A robot's thin cover has a water block standing through it, and on the block a post with a hose arm. This part carries the block from beneath, so that the 1.2 mm cover does not. Take the block's axis and the cover's underside as datum. The block's foot, 48 × 44 mm, sits 22 mm below, with M5 threads at 36 × 32 mm. A valve with a 24 mm hexagon, 8 mm high, and a 30 mm body screws into it from underneath. Four M5 screws come down through the cover at 122 × 98 mm. The cover is flat for 410 mm across and 250 mm along. Someone leaning on the arm puts 62 N m on the block, in any direction. 150 a year.

The moment has to be spread over the cover, and the block sits 22 mm below it. A hat section does both: its floor takes the block, and its two flanges lie against the cover. It is laser cut from 5052 and folded with four bends, then spot welded on.

It is 400 mm long, nearly the full flat, and 120 mm over the flanges. Along its length the section through the valve hole sees about 26 MPa. Across it, the floor between block and walls bends, and that sets the thickness. The walls take about 1 kN each, 8.5 mm from the block's edge. With 60 mm of floor sharing the load, 3 mm sheet sees about 95 MPa; 2 mm sheet would pass its yield of about 190 MPa.

The floor has a 32 mm hole for the valve and four 5.5 mm holes for the block's screws. Once the block is screwed down, no spanner gets at the valve: 3 mm of its hexagon stand in the floor, and the screws' heads leave only about 2 mm of the rest free. So the valve is tightened into the block first; its body then goes down through the hole with 1 mm to spare all round. The screws' axes lie 9 mm from the side of that body, which leaves room for a straight hex driver. To change the valve, the block is unscrewed and lifted out with it. The flanges hold pressed-in M5 nuts for the screws from above.

CAD program (build123d, mm):

```python
"""Bridge. Hat section under the cover that carries the water block and the post.

z = 0 is the top of its floor, where the block stands; the cover's underside is at z = 22. Its length runs along x."""

from build123d import *

THIN = 1.2
PLATE = 3
CLEAR = {3: 3.4, 4: 4.5, 5: 5.5, 6: 6.6, 8: 9}
CLINCH = {3: (4.2, 6.3, 1.5), 4: (5.4, 7.9, 2), 5: (6.4, 8.7, 2)}  # hole, body, height
COVER_Z = 232
DISC_BOLTS = (122, 98)
CAP_Z = 270
BRIDGE_L, BRIDGE_W, BRIDGE_OVER, BRIDGE_BEND = 400, 64, 120, 4
BLOCK = (60, 56, 60)  # water block, over its wider upper part; a thin sheet cap lies on it, with its top at CAP_Z
BLOCK_Z = CAP_Z - THIN - BLOCK[2]
BLOCK_BOLTS = (36, 32)


def corners(width, length):
    return [(-width / 2, -length / 2), (width / 2, -length / 2), (width / 2, length / 2), (-width / 2, length / 2)]


def outline(points, plane=Plane.XY):
    """A closed polygon as a sketch that faces along the plane's normal."""
    area = sum(a[0] * b[1] - a[1] * b[0] for a, b in zip(points, [*points[1:], points[0]]))
    with BuildSketch(plane) as sketch:
        Polygon(*(points if area > 0 else points[::-1]), align=None)
    return sketch.sketch


def beside(points, distance):
    """An open polyline moved to its right."""
    line = [Vector(p) for p in points]
    normals = [(b - a).normalized().cross(Vector(0, 0, 1)) for a, b in zip(line, line[1:])]
    moved = [p + (m + n) * (distance / (1 + m.dot(n))) for p, m, n in zip(line, [normals[0], *normals], [*normals, normals[-1]])]
    return [(p.X, p.Y) for p in moved]


def folded(points, t, plane=Plane.YZ, radius=None):
    """The section of a folded strip: the sheet lies to the right of the line through points."""
    other, radius = beside(points, t), radius or t
    with BuildSketch(plane) as sketch:
        add(outline([*points, *other[::-1]]))
        for k in range(1, len(points) - 1):
            turns_right = (Vector(points[k]) - Vector(points[k - 1])).cross(Vector(points[k + 1]) - Vector(points[k])).Z < 0
            for point, outer in ((points[k], turns_right), (other[k], not turns_right)):
                fillet(sketch.vertices().sort_by_distance((*point, 0))[0], radius + t if outer else radius)
    return sketch.sketch


def pierce(places, d, depth):
    """Holes square to a sheet, from each place both up and down to that depth."""
    with Locations(*places):
        Cylinder(d / 2, 2 * depth, mode=Mode.SUBTRACT)


half, over, high = BRIDGE_W / 2 - PLATE, BRIDGE_OVER / 2, COVER_Z - THIN - BLOCK_Z
with BuildPart() as bridge:
    extrude(folded([(-over, high), (-half, high), (-half, 0), (half, 0), (half, high), (over, high)], PLATE, radius=BRIDGE_BEND), amount=BRIDGE_L / 2, both=True)
    pierce([Pos(0, 0)], 32, PLATE)  # passes the valve's 30 mm body, already tightened into the block
    pierce([Pos(x, y) for x, y in corners(*BLOCK_BOLTS)], CLEAR[5], PLATE)
    pierce([Pos(x, y, high) for x, y in corners(*DISC_BOLTS)], CLINCH[5][0], PLATE)

result = bridge.part
```
